On a 20 mm cross shaft in a robot's wrist, gears at both ends are drawn together by M6 end screws. Two 6004 ball bearings sit between the gears. The screws' pull must not reach the balls.
- The bearings' inner rings face each other 34 mm apart. Each ring is 27 mm across at its shoulder.
- The housing's bore between the bearings is 36 mm. It ends in two shoulders, 34 mm apart, against which the outer rings stand.
- The end screws pull with up to 15 kN.
- The part turns with the shaft, in grease, and must slide on by hand.
- Two shafts per robot, 1,200 pieces a year.

A plain tube between the inner rings carries the pull from ring to ring. The balls see none of it as long as the tube is no shorter than the gap between the housing's shoulders; a shorter one would draw the inner rings together until the balls carry the pull. Its length is the given 34 mm, which the model shows, and 15 kN squeezes it by 0.01 mm. So it is faced to between 34.02 and 34.05 mm, and the shoulders must be 33.98 to 34.00 mm apart; the bearings' own play takes up the difference.

The outside is 26 mm, which bears on the rings without overhanging their 27 mm shoulders, and clears the housing by 5 mm. The bore is 20.2 mm, so the tube slides over the shaft freely. Its outer edges have 0.5 mm chamfers, and the rings are rounded at the bore by up to 1.5 mm, so tube and ring touch from 23 to 25 mm across. That leaves 75 mm² at each end: 15 kN makes 199 MPa there. C45 carries that as delivered, so the tube is turned from bar and needs no hardening.

The model, in CadQuery:

```python
"""Bearing spacer."""

import cadquery as cq


def tube(bore, d, z0, z1, edge=0):
    """A ring along Z, with its outer edges chamfered."""
    ring = cq.Workplane("XY", origin=(0, 0, z0)).circle(d / 2).extrude(z1 - z0)
    if edge:
        ring = ring.faces("<Z or >Z").edges().chamfer(edge)
    return ring.cut(cq.Workplane("XY", origin=(0, 0, z0)).circle(bore / 2).extrude(z1 - z0))


bearing_spacer = tube(20.2, 26, 58, 92, 0.5)  # takes the end screws' pull past the balls

result = bearing_spacer
```
